The lowest rails of a welded aluminium tower form three sides of a square; the fourth side is left open for access. A flat brace in each of the two closed corners keeps the rails square.

- Two level pipes, 33.7 mm outside, have axes that cross at 90 degrees. Their crossing is the datum.
- A leg of 48.3 mm pipe rises through the datum, leaning 9 degrees. It is welded all round, and that weld must stay reachable.
- Lifting the buoy by one leg puts a level force of 3.5 kN into the frame. Allow for all of it along the brace's free edge.
- Salt spray and waves, for years.
- 24 a year.

The brace joins an aluminium frame by welding, so it is 6 mm plate of the same 6061-T6, cut by laser and tumbled to take off the burrs. It lies level with the pipes' axes, where it meets both at their widest.

Each side runs along its pipe to 130 mm from the inner corner. The inner corner is clipped by 14 mm on both sides, which leaves about 9 mm between plate and leg for the leg's own weld. The two outer tips end in 5 mm blunt lands, since a sharp tip would melt away under the torch.

Across the diagonal the plate is 86 mm deep. With 3.5 kN along its free edge, direct stress is 3,500 / 513 = 7 MPa and bending adds 20. Welded 6061 yields at about 110 MPa, so the plate has ample strength.

The model, in FreeCAD:

```python
"""Corner gusset."""

import FreeCAD as App
import Part
from FreeCAD import Vector

PIPE_D = 33.7
PLATE = 6
GUSSET, GUSSET_CLIP = 130, 14
root = Vector(PIPE_D / 2, PIPE_D / 2, -PLATE / 2)
first = Vector(1, 0, 0)
second = Vector(0, 1, 0)

points = [
    root + first * GUSSET_CLIP,
    root + first * GUSSET,
    root + first * GUSSET + second * 5,
    root + second * GUSSET + first * 5,
    root + second * GUSSET,
    root + second * GUSSET_CLIP,
]
profile = Part.Face(Part.makePolygon(points + [points[0]]))

result = profile.extrude(Vector(0, 0, PLATE))
Part.show(result)
```
